Wires for the wrist pass through a robot's roll reducer, whose input sleeve spins round them at up to 3,600 rpm. Something must keep the two apart. It turns with the wires, slowly.

Measure rearward from a 53 mm stop lip in the forearm's hub. The hub offers a 54.1 mm bore from 0 to 57 for bonding. The spinning parts have a 55 mm bore and lie between 66 and 134. A plastic bell-mouth bush with a 53.8 mm bore, 6 mm deep, is pressed over the rear end; its bottom stands at 146. The wires lie flat on an inner tube of 46 mm and stand up to 2.7 mm high. They are drawn in and out during service. The only load is their rubbing. 400 a year are needed.

All the room there is lies between the 46 mm inner tube and the 55 mm spinning bore, so the wall decides this part. Stainless tube of 54 mm with a 0.5 mm wall leaves 3.5 mm for wires 2.7 mm high, and 0.5 mm of running gap outside. A 1 mm wall would leave the wires only 0.3 mm spare. Stainless is stiff enough at this thickness, and needs no coating that could rub off.

The tube is sawn to 146 mm, from the hub's lip to the bottom of the bush. There are no other features, because glue holds one end and the bush grips the other. Both ends are deburred inside and out and polished, since wires are pulled past them.

The part in OpenSCAD (millimetres):

```openscad
// Guide tube. z points forward: the end at the hub's lip is at z = 100, the end in the bush at z = -46.

$fn = 192;

THIN_WALL = 0.5;
TUBE_START = 98;
GUIDE_D = 54;  // the wrist's wires lie between this tube and the inner one
GUIDE_START = -46;
HUB_END = TUBE_START + 4;

eps = 0.01;

module disc(d, start, end, bore) {
    translate([0, 0, start])
        difference() {
            cylinder(d = d, h = end - start);
            translate([0, 0, -eps])
                cylinder(d = bore, h = end - start + 2 * eps);
        }
}

disc(GUIDE_D, GUIDE_START, HUB_END - 2, GUIDE_D - 2 * THIN_WALL);
```
